A cylinder's table slides on its barrel without a rail, and this strip is what it slides on: one on each side, 6,000 a year.

It sits in a dovetail groove in the table's underside. From the groove's floor: 5.6 mm wide at the floor, narrowing to 4.4 mm at the mouth, 2 mm down. The barrel's hard-anodised shoulder lies 3 mm below the floor and is flat for 8 mm, from 3.5 mm inboard of the groove's centre to 4.5 mm outboard. The groove is 145 mm long and open at both ends; steel plates close it.

Each strip carries 196 N of payload, up to 255 N when the table is rolled, and some 300 N near one end for an instant at a hard stop. Speed is up to 0.5 m/s, in a dusty shop. A fitter should be able to renew it without tools other than for the plates.

Plain sliding at this load suits acetal, which runs on anodised aluminium with little grease.

The strip carries the dovetail's slope on down to the barrel: 5.3 mm wide at the back, 3.5 mm at the running face. It slides in from the end with 0.15 mm a side, and can't drop out. The same slope lets it leave the mould, parted at its back, without added draft.

It is 2.95 mm high, which leaves 0.05 mm over the shoulder. The running face is about 143 mm long, so 255 N presses with 255 / (3.5 x 143) = 0.51 MPa.

At 144 mm it is 1 mm shorter than the groove, room to grow with heat. The lower edge at each end has a 0.6 mm chamfer, so that it rides over grit and doesn't dig in.

CAD program (CadQuery, mm):

```python
"""Bearing strip. Slides into the table's dovetail and runs on the barrel's shoulder. z = 0 is its back."""

import cadquery as cq

EDGE = 0.4                            # broken edges and lead-ins
TABLE_L = 150
TABLE_GAP = 1
PLATE_T = 2.5
TABLE_BODY_L = TABLE_L - 2 * PLATE_T
BEARING_W = 5.6
BEARING_DEPTH = 2
BEARING_LOCK = 0.6
FILM = 0.05
BEARING_PLAY, BEARING_L = 0.3, TABLE_BODY_L - 1


def dovetail(x, floor_z, mouth_z, floor_w, lock):
    """A groove's section that narrows by lock a side toward its mouth."""
    half = floor_w / 2
    return [(x - half, floor_z), (x + half, floor_z), (x + half - lock, mouth_z), (x - half + lock, mouth_z)]


height = BEARING_DEPTH + TABLE_GAP - FILM
strip = (
    cq.Workplane("XZ")
    .polyline(dovetail(0, 0, -height, BEARING_W - BEARING_PLAY, BEARING_LOCK * height / BEARING_DEPTH))
    .close()
    .extrude(BEARING_L / 2, both=True)
    .faces("<Z")
    .edges("|X")
    .chamfer(TABLE_GAP - EDGE)
)

result = strip
```
